The front guard of a 40 cm fan is a cage of 111 equal radial wires, so 11.1 million are needed a year. Heights run forward from the guard's joint plane. Each wire is resistance welded to a centre plate of 50 mm radius with its front face at 53.2 mm, to a flat ring between 181.5 and 184 mm radius with its front face at 45.4 mm, and to the inside of a flat rim at 220.5 mm radius, 0 to 3.5 mm high. A badge with a flat base of 56.5 mm radius sits on the wires' front. Between neighbours a 12 mm test finger must not enter. The propeller behind sweeps 200 mm radius. Indoor air.

The widest gap is at the rim. There 111 wires stand 12.4 mm apart, and a 1.6 mm wire leaves 10.8 mm, so the finger stays out with about 1 mm to spare for the welding jig.

Mild steel S235 welds well and is cut and bent from coil in one plane, which suits eleven million a year. The wire starts at 40 mm radius, where neighbours are still 0.7 mm apart, and so has 10 mm on the plate for its weld. It runs level to 56 mm to give the badge a flat seat, then falls at 3.5° to meet the ring. The bend toward the rim begins just outside the ring, so that weld is made on straight wire. Its 38 mm radius is easy on the wire. The last stretch runs straight back along the inside of the rim. Powder coat goes on after welding.

CAD program (OpenSCAD, mm):

```openscad
// Front wire.

$fn = 96;

SET_DOWN = 0.04; // crossing wires sink into each other as they are welded
RIM_R = 223.5;
FRONT_RIM_T = 3;
WIRE_D = 1.6;

// depth and dish
WIRE_START = 40;
WIRE_KNEE = 56;
WIRE_BEND = 38;
WIRE_FALL = 3.5;
FRONT_Z = 54;

WIRE_R = RIM_R - FRONT_RIM_T - WIRE_D / 2 + SET_DOWN;
FALL = tan(WIRE_FALL);
CORNER_Z = FRONT_Z - (WIRE_R - WIRE_KNEE) * FALL;

// distance from each corner to the ends of its bend
knee = WIRE_BEND * tan(WIRE_FALL / 2);
corner = WIRE_BEND * tan((90 - WIRE_FALL) / 2);
dx = cos(WIRE_FALL);
dz = -sin(WIRE_FALL);

eps_angle = 0.05; // bends run this far into the straights

// straight wire between two points
module straight(a, b) {
    d = b - a;
    translate(a)
        rotate(atan2(d[1], d[0]))
            rotate([0, 90, 0])
                cylinder(d = WIRE_D, h = norm(d));
}

// bent wire around a centre, between two angles
module bend(centre, a0, a1) {
    translate(centre)
        rotate(a0 - eps_angle)
            rotate_extrude(angle = a1 - a0 + 2 * eps_angle, $fn = 360)
                translate([WIRE_BEND, 0])
                    circle(d = WIRE_D, $fn = 96);
}

// the path is drawn flat as [x, z], then stood upright
rotate([90, 0, 0])
    union() {
        straight([WIRE_START, FRONT_Z], [WIRE_KNEE - knee, FRONT_Z]);
        bend([WIRE_KNEE - knee, FRONT_Z - WIRE_BEND], 90 - WIRE_FALL, 90);
        straight(
            [WIRE_KNEE + knee * dx, FRONT_Z + knee * dz],
            [WIRE_R - corner * dx, CORNER_Z - corner * dz]
        );
        bend([WIRE_R - WIRE_BEND, CORNER_Z - corner], 0, 90 - WIRE_FALL);
        straight([WIRE_R, CORNER_Z - corner], [WIRE_R, 0]);
    }
```
